In the greased axle of an AGV, this part takes 400 N·m from a crown wheel and drives two bevel planets through a 14 mm cross pin, at 75 rpm; 300 a year. Along the wheel axis from the pin's centre, the crown wheel (88 mm bore, eight M8 threads on 112 mm from 22.5°) has its back at +36 mm, a lid with an 82 mm register, 3 mm long, closes the part at +41 mm, a side gear's 50 mm washer bears at −30.6 mm with its 32 mm hub reaching −35 mm, and a 32007 bearing (35 mm bore) lies from −47 to −65 mm round a 25.8 mm half shaft. The side gears are 59 mm across, and the planets 46.2 mm, with 30 mm washers that bear 33.6 mm to each side of the axis.

It is turned from C45 bar, and the bearing seat and lid register are ground in one holding so that both ends run true.

An 88 mm body centres the crown wheel, and a 5 mm flange between wheel and lid is clamped by the same eight screws. The side gears turn in a 62 mm bore. A milled pocket, 67.2 by 48 mm, gives the planets 0.9 mm at each side and flat faces for their washers.

Outside those faces 10.4 mm of wall hold the cross pin. At 400 N·m each end pushes with 400/(2 × 0.0386) = 5.2 kN, about 40 MPa on the wall. A 5 mm hole along the axis takes a lock pin, and a 4 mm hole behind it lets a punch drive the pin out.

Two 32 mm windows scoop grease to the gears at every turn.

CAD program (CadQuery, mm):

```python
"""Differential case."""

import cadquery as cq


class Holes:
    def __init__(self, circle, count, start=0):
        self.circle, self.count, self.start = circle, count, start


class Bearing:
    def __init__(self, bore, outside, width, cup=0):
        self.bore, self.outside, self.width, self.cup = bore, outside, width, cup


TIGHT = 0.03  # n6 or N7 at a ring that only its fit holds
SPIGOT = 0.03  # play of a centring spigot
CLEAR = {4: 4.5, 5: 5.5, 6: 6.6, 8: 9}
B32007 = Bearing(35, 62, 18, 14)
CASE_JOURNAL = B32007.bore + TIGHT
CASE_BEARING_Z = 47
SEAL = Bearing(45, 62, 8)
JOURNAL_D = 26
CROWN_BACK = 36
CROWN_HOLES = Holes(112, 8, 22.5)
SIDE_GEAR_BACK, DIFF_PLANET_BACK, THRUST_T, END_PLAY = 29, 32, 1.5, 0.1
SIDE_SEAT, PLANET_SEAT = SIDE_GEAR_BACK + END_PLAY + THRUST_T, DIFF_PLANET_BACK + END_PLAY + THRUST_T
SIDE_HUB_D, SIDE_HUB_TO, SIDE_HUB_PLAY = 32, 35, 0.2  # the hub centres the washer on the gear, and the gear in the case
CASE_D, CASE_BORE, CASE_FLANGE_D, CASE_FLANGE_T, CASE_STEP_Z, CASE_END_Z = 88, 62, 128, 5, -28, -38
CASE_MOUTH = CROWN_BACK + CASE_FLANGE_T
REGISTER_D, REGISTER_DEPTH = 82, 3
POCKET_W, POCKET_R, POCKET_FLOOR = 48, 8.5, -24
WINDOW_D, WINDOW_Z = 32, -4  # two windows dip into the grease at every turn
CROSS_PIN_D = 14
LOCK_PIN_D = 5
LOCK_PIN_L = 40
LOCK_PIN_X = 38.5
PUNCH_D = 4


def corners(outline):
    """The (radius, z) points of a turned outline, with its chamfers cut."""
    plain = [cq.Vector(p[0] / 2, p[1]) for p in outline]
    points = []
    for k, p in enumerate(outline):
        around = (plain[k - 1], plain[(k + 1) % len(plain)])
        points += [plain[k] + (q - plain[k]).normalized() * p[2] for q in around] if len(p) > 2 else [plain[k]]
    return [(p.x, p.y) for p in points]


def journal(way):
    """The end of the case that carries a bearing, from its shoulder to the seat of the side gear's hub."""
    end = CASE_BEARING_Z + B32007.width - 0.5
    return [(SEAL.bore, way * CASE_BEARING_Z), (CASE_JOURNAL, way * CASE_BEARING_Z), (CASE_JOURNAL, way * end, 0.8), (JOURNAL_D, way * end, 0.8), (JOURNAL_D, way * HUB_FLOOR, 0.5),
            (HUB_BORE, way * HUB_FLOOR), (HUB_BORE, way * SIDE_SEAT, 0.5)]


HUB_BORE = SIDE_HUB_D + SIDE_HUB_PLAY
HUB_FLOOR = SIDE_HUB_TO + 1
DIFF_CASE = [(CASE_BORE, -SIDE_SEAT), (CASE_BORE, CASE_MOUTH - REGISTER_DEPTH - 0.5), (REGISTER_D, CASE_MOUTH - REGISTER_DEPTH - 0.5), (REGISTER_D, CASE_MOUTH, 0.6), (CASE_FLANGE_D, CASE_MOUTH, 0.5),
             (CASE_FLANGE_D, CROWN_BACK, 0.5), (CASE_D - SPIGOT, CROWN_BACK), (CASE_D - SPIGOT, CASE_STEP_Z, 1), (CASE_BORE + 8, CASE_STEP_Z), (CASE_BORE + 8, CASE_END_Z, 2), (SEAL.bore, CASE_END_Z), *journal(-1)]

case = cq.Workplane("XZ").polyline(corners(DIFF_CASE)).close().revolve(360, (0, 0, 0), (0, 1, 0))

# room and thrust faces for the planets
pocket = (
    cq.Workplane("XY", origin=(0, 0, POCKET_FLOOR))
    .rect(2 * PLANET_SEAT, POCKET_W)
    .extrude(CASE_MOUTH - POCKET_FLOOR)
    .edges("|Z")
    .fillet(POCKET_R)
)
cross_pin = cq.Workplane("YZ").circle(CROSS_PIN_D / 2).extrude(CASE_D / 2, both=True)
windows = cq.Workplane("XZ", origin=(0, 0, WINDOW_Z)).circle(WINDOW_D / 2).extrude(CASE_D / 2, both=True)

lock_pin = cq.Workplane("XY", origin=(LOCK_PIN_X, 0, CASE_STEP_Z)).circle(LOCK_PIN_D / 2).extrude(LOCK_PIN_L + 1)
# the pin is driven out through this
punch = cq.Workplane("XY", origin=(LOCK_PIN_X, 0, CASE_STEP_Z)).circle(PUNCH_D / 2).extrude(CASE_MOUTH - CASE_STEP_Z)

crown_holes = (
    cq.Workplane("XY", origin=(0, 0, CASE_MOUTH))
    .polarArray(CROWN_HOLES.circle / 2, CROWN_HOLES.start, 360, CROWN_HOLES.count)
    .circle(CLEAR[8] / 2)
    .extrude(-CASE_FLANGE_T)
)

result = case.cut(pocket).cut(cross_pin).cut(windows).cut(lock_pin).cut(punch).cut(crown_holes)
```
